Lower half of a robot vacuum's pull-out container, for 500 ml of dust and 300 ml of water. Datum: robot centre on the floor, x to the tail, y to the right.

- The upper half is welded on at z = 42.5; the tank must be watertight and its level visible.
- Bay: ribs with tops at z = 40.5, inner faces at y = -71.5 and 130.2, x = 64 to 97; walls 2.5 beyond. Ribs overhead, x = 56 to 110, hold the container down with 0.5 of play. Front stop x = 51.5; rear wall radius 173.7, to which the left side opens behind x = 111.4.
- Mop plate against z = 9.5: studs 9.8 across and 4.5 high at (94, -45), (94, 85), (142, 15), each with a 6 x 2 magnet.
- Dry place for a pump, 16 square, at (65.5, 116.5); outlet 2.5 at (68.5, 104.8); contacts in front, y = 108 to 120, above z = 36.5.
- Dust door in front, on an upright 3 mm pin at (57.9, 47.6).
- A finger pulls it out at the rear centre, while the thumb presses the upper half's latch. The latch's pad, 25.6 wide and reaching to x = 172, comes down from z = 44.5 and must be stopped at 41.6.
- Contents 0.45 kg; 50,000 a year.

The level must show and the part will be dropped at the sink, so it is injection moulded in smoked polycarbonate with walls of 1.8.

Partitions make three rooms: dust, water and a dry one for the pump. The dust room widens to the left where the bay does. It is open in front for its door, and a lug beside it takes the door's pin.

Round the tank the rim has a step 0.9 wide and 1.9 deep. The upper half's lip melts 1.5 into it, and the last 0.4 catches the flash.

Rails along both sides stand out 2.6 and run on the bay's ribs, which carry the container above the floor. The contents weigh down near x = 105, behind the last rib, so the tail sags until the ribs overhead stop the front: by 0.5 x (173 - 98) / (98 - 56) = 0.9 at the rear.

The studs enter blind sockets of 10, with a cone at the mouth to find them. Each magnet sits above its socket under 1.8 of plastic, so nothing pierces the tank. Within the rooms, the only hole in the floor is the pump's outlet, in the dry one, where low ribs hold the pump upright.

A bar across a niche at the rear is the finger grip. Its top, at z = 41.6, stops the pressed latch.

The part in CadQuery (millimetres):

```python
"""Container tub."""

import math

import cadquery as cq

DRAFT = 0.6  # degrees, on every moulded wall
BIN_R = 173.2
BIN_LOW = 9.5
BIN_SPLIT = 42.5
BIN_TOP = 62.2
BIN_WALL, BIN_FRONT, BIN_LEFT, BIN_RIGHT, BIN_WING, BIN_DIVIDER = 1.8, 51.5, -71, 129.6, 112, 38
BIN_RAIL = 40.5
WELD_LIP, WELD_DEPTH, FLASH_TRAP = 0.9, 1.5, 0.4  # the shear joint round the tank
DOOR_X = 57
DOOR_RIM = 60
DOOR_HINGE_Y = 47.6
DOOR_PIN_D = 3
BIN_STEP = 52
PUMP_ROOM_X = 75.4
PUMP_ROOM_Y = 101
PUMP_X = 65.5
PUMP_Y = 116.5
PUMP_W = 16
DRIP_X = 68.5
DRIP_Y = 104.8
HOSE_D = 2.5
CATCH_HALF = 13
CATCH_PAD_Z = 44.5
NICHE_X = 155
GRIP_LOW = 29
PINS_Y, PINS_HALF, PINS_Z = 114, 6, 36.5  # the pump's spring contacts
MOP_STUDS, STUD_D, STUD_TOP, STUD_CONE, MAGNET_D, MAGNET_T = [(94, -45), (94, 85), (142, 15)], 10, 14, 1.4, 6, 2


def drafted(x0, x1, y0, y1, z0, z1, taper=DRAFT):
    """The rectangle at z0, extruded to z1 and narrowing on the way."""
    return (
        cq.Workplane("XY", origin=((x0 + x1) / 2, (y0 + y1) / 2, z0))
        .rect(x1 - x0, y1 - y0)
        .extrude(z1 - z0, taper=taper)
    )


def slab(x0, x1, y0, y1, z0, z1):
    return drafted(x0, x1, y0, y1, z0, z1, 0)


def pin(d, at, z0, z1):
    return cq.Workplane("XY", origin=(*at, z0)).circle(d / 2).extrude(z1 - z0)


def turned(profile):
    """Revolves a profile in (r, z) about z."""
    return cq.Workplane("XZ").polyline(profile).close().revolve(360, (0, 0, 0), (0, 1, 0))


def cone(r, z0, z1, taper=DRAFT):
    """A disc at z0, narrowing towards z1."""
    end = r - abs(z1 - z0) * math.tan(math.radians(taper))
    return turned([(0, z0), (r, z0), (end, z1), (0, z1)])


def rounded_block(rects, r, z0, z1, taper=DRAFT):
    """Overlapping rectangles, trimmed to the round back of the bin."""
    block = drafted(*rects[0], z0, z1, taper)
    for sides in rects[1:]:
        block = block.union(drafted(*sides, z0, z1, taper))
    return block.intersect(cone(r, z0, z1, taper))


def tank_plan(w):
    """The water tank, w inside the outer walls."""
    return [
        (DOOR_RIM + w, 200, BIN_DIVIDER + w, PUMP_ROOM_Y - w),
        (BIN_FRONT + w, 200, BIN_STEP + w, PUMP_ROOM_Y - w),
        (PUMP_ROOM_X + w, 200, BIN_DIVIDER + w, BIN_RIGHT - w),
    ]


BIN_FLOOR = BIN_LOW + BIN_WALL
DOOR_AXIS = (DOOR_X + BIN_WALL / 2, DOOR_HINGE_Y)
GRIP_TOP = CATCH_PAD_Z - 2.9

# Set back for the door, and notched for the latch
bin_plan = [
    (DOOR_RIM, NICHE_X, BIN_LEFT, BIN_RIGHT),
    (DOOR_RIM, 200, CATCH_HALF, BIN_RIGHT),
    (BIN_WING, 200, -200, -CATCH_HALF),
    (BIN_FRONT, 200, BIN_STEP, BIN_RIGHT),
]
tub = rounded_block(bin_plan, BIN_R, BIN_SPLIT, BIN_LOW).intersect(
    turned([(0, BIN_LOW), (BIN_R - 1.6, BIN_LOW), (BIN_R + 2, BIN_LOW + 5), (BIN_R + 2, 50), (0, 50)])
)

# rails
tub = tub.union(slab(DOOR_RIM + 0.5, 108, BIN_LEFT + 0.8 - 3.4, BIN_LEFT + 0.8, BIN_RAIL, BIN_SPLIT))
tub = tub.union(slab(BIN_FRONT + 0.5, 108, BIN_RIGHT - 0.8, BIN_RIGHT - 0.8 + 3.4, BIN_RAIL, BIN_SPLIT))

# the door's lug and the grip
tub = tub.union(drafted(DOOR_X - 2.6, DOOR_RIM + 0.85, DOOR_HINGE_Y - 3.2, BIN_STEP + 0.85, BIN_SPLIT, BIN_LOW))
tub = tub.union(drafted(BIN_R - 4.2, BIN_R - 1.5, -CATCH_HALF - 0.6, CATCH_HALF + 0.6, BIN_SPLIT, GRIP_LOW))

# The dust chamber, open in front, the water tank and the dry room of the pump
niche = CATCH_HALF + BIN_WALL
dust_plan = [
    (DOOR_RIM - 2, NICHE_X - BIN_WALL, BIN_LEFT + BIN_WALL, BIN_DIVIDER),
    (DOOR_RIM - 2, 200, niche, BIN_DIVIDER),
    (BIN_WING + BIN_WALL, 200, -200, -niche),
]
tub = tub.cut(rounded_block(dust_plan, BIN_R - BIN_WALL, BIN_SPLIT, BIN_FLOOR))
tub = tub.cut(rounded_block(tank_plan(BIN_WALL), BIN_R - BIN_WALL, BIN_SPLIT, BIN_FLOOR))
tub = tub.cut(drafted(BIN_FRONT + BIN_WALL, PUMP_ROOM_X, PUMP_ROOM_Y, BIN_RIGHT - BIN_WALL, BIN_SPLIT, BIN_FLOOR))

# Leaves of the block a lug with a hole for the door's pin
flare = (BIN_SPLIT - BIN_FLOOR) * math.tan(math.radians(DRAFT))
tub = tub.cut(
    drafted(
        DOOR_X - 5 - flare, DOOR_RIM - 0.4 + flare,
        DOOR_HINGE_Y - 5 - flare, BIN_STEP - 0.4 + flare,
        BIN_SPLIT, BIN_FLOOR,
    )
)
tub = tub.cut(pin(DOOR_PIN_D + 0.25, DOOR_AXIS, BIN_LOW, BIN_TOP))

# the weld joint's step round the tank
weld = BIN_WALL - (WELD_LIP - 0.02)
tub = tub.cut(rounded_block(tank_plan(weld), BIN_R - weld, BIN_SPLIT - WELD_DEPTH - FLASH_TRAP, BIN_SPLIT, 0))

# the pump stands between these ribs
nest = PUMP_W / 2 + 0.15
for rib in (
    (BIN_FRONT + 1.5, PUMP_X - nest, PUMP_Y - 0.7, PUMP_Y + 0.7),
    (PUMP_X + nest, PUMP_ROOM_X + 0.3, PUMP_Y - 0.7, PUMP_Y + 0.7),
    (PUMP_X - 0.7, PUMP_X + 0.7, PUMP_Y + nest, BIN_RIGHT - 1.5),
):
    tub = tub.union(drafted(*rib, BIN_FLOOR, BIN_FLOOR + 9))

# For the contact block, and over the grip
tub = tub.cut(slab(BIN_FRONT - 2, BIN_FRONT + 4, PINS_Y - PINS_HALF, PINS_Y + PINS_HALF, PINS_Z, BIN_SPLIT))
tub = tub.cut(slab(BIN_R - 5, BIN_R, -CATCH_HALF, CATCH_HALF, GRIP_TOP, BIN_SPLIT))

# posts over the mop's studs, each with a lead-in and a magnet pocket
post = cone((STUD_D + 3.6) / 2, BIN_FLOOR, STUD_TOP + MAGNET_T + 1.8)
magnet_r = (MAGNET_D + 0.15) / 2
socket = turned([
    (0, BIN_LOW),
    (STUD_D / 2 + STUD_CONE, BIN_LOW),
    (STUD_D / 2, BIN_LOW + STUD_CONE),
    (STUD_D / 2, STUD_TOP + 0.1),
    (magnet_r, STUD_TOP + 0.1),
    (magnet_r, STUD_TOP + MAGNET_T),
    (0, STUD_TOP + MAGNET_T),
])
for x, y in MOP_STUDS:
    tub = tub.union(post.translate((x, y, 0))).cut(socket.translate((x, y, 0)))

tub = tub.cut(pin(HOSE_D + 0.1, (DRIP_X, DRIP_Y), BIN_LOW, BIN_FLOOR))

result = tub
```
